A technician frees a battery module by pushing this button 4.5 mm to the left with a thumb, against up to 16 N, and must find it and see which way it goes at a glance. It sits on a latch tongue 4.6 mm wide and 11.4 mm high, centred at x 14.9 from the module's centreline and at mid-height, which reaches 8.5 mm in front of the module's face. It has that width and height 4 mm behind the face, and narrows from there to its tip by 0.5° a side. The tongue has a 1.9 mm cross hole 5.3 mm in front of the face, for a 2.2 x 6.5 mm screw with a 4.2 mm head driven from the left. Behind the button a thin metal shield lies 0.5 mm inside the face and can bow slightly forwards. Plastics must be V-0, and 30,000 are needed yearly.

Orange PC-ABS V0 makes the button easy to find, and an arrow sunk 0.4 mm into its front points left. It is injection moulded and parted behind the cap, with one side core for the screw's bore.

- The thumb pushes on the cap's right edge, 19.4 mm high, which stands 1.2 mm out from the flank behind it. The cap is 10.8 mm wide, and its left front edge is sloped.
- A drafted socket takes the tongue with about 0.1 mm a side, so the button doesn't rattle.
- The screw crosses 2 mm of button wall and grips about 4.5 mm of tongue. It locks the button against being pulled off, while the socket's walls carry the thumb's push.
- A groove in the far side of the socket leaves room if the screw's tip comes through the tongue.
- The back stops 1 mm short of the shield, so a bowed shield doesn't rub.

CAD program (CadQuery, mm):

```python
"""Release button. Origin: x = 0 on the module's centreline, y = 0 at its face with +y to the rear, mid-height at z = 0."""

import cadquery as cq

wall = 2
draft_angle = 0.5
play = 0.1
small_bore = 4.6
small_hole = 2.4
shield_y = 0.5
tongue_x, tongue_w, tongue_h, tongue_y = 14.9, 4.6, 11.4, -8.5
button_x, button_w, button_h, button_y = 9.3, 9.6, 18.4, -11
button_back = shield_y - 1  # room for the shield, which bows as its fingers are pressed
cap_w, cap_h, cap_t, arrow, arrow_x = 10.8, 19.4, 2.8, 3.8, 14.4
button_screw_x, button_screw_y = 10.6, -5.3


def button_bore():
    """Counterbore and hole of the cross screw."""
    seat = cq.Workplane("YZ", origin=(button_screw_x, button_screw_y, 0))
    bore = seat.circle(small_bore / 2).extrude(-wall)
    hole = seat.circle(small_hole / 2).extrude(tongue_x - tongue_w / 2 - button_screw_x + 0.1, combine=False)
    return bore.union(hole)


neck = button_y + cap_t
cap = (
    cq.Workplane("XY", origin=(0, 0, -cap_h / 2))
    .polyline([(button_x, neck), (button_x + 3.3, button_y), (button_x + cap_w, button_y), (button_x + cap_w, neck)])
    .close()
    .extrude(cap_h)
    .edges("not >Y")
    .fillet(0.6)
)

section = (
    cq.Sketch()
    .push([(0, button_x + button_w / 2)])
    .rect(button_h, button_w)
    .reset()
    .vertices(">Y")
    .fillet(0.8)
)
body = (
    cq.Workplane("ZX", origin=(0, neck, 0))
    .placeSketch(section)
    .extrude(button_back - neck, taper=draft_angle)
)

# socket, with a groove for the screw's tip
socket = (
    cq.Workplane("XZ", origin=(tongue_x, 0, 0))
    .rect(tongue_w + 1.5 * play, tongue_h + 2 * play)
    .extrude(-tongue_y, taper=draft_angle)
)
groove_w = tongue_w / 2 + 0.6
groove = (
    cq.Workplane("XZ", origin=(tongue_x + groove_w / 2, 0, 0))
    .rect(groove_w, small_hole)
    .extrude(-tongue_y, taper=draft_angle)
)

mark = (
    cq.Workplane("XZ", origin=(0, button_y, 0))
    .polyline([(arrow_x, 0), (arrow_x + arrow, -arrow / 2), (arrow_x + arrow, arrow / 2)])
    .close()
    .extrude(-0.4)
)

result = cap.union(body).cut(socket).cut(groove).cut(button_bore()).cut(mark)
```
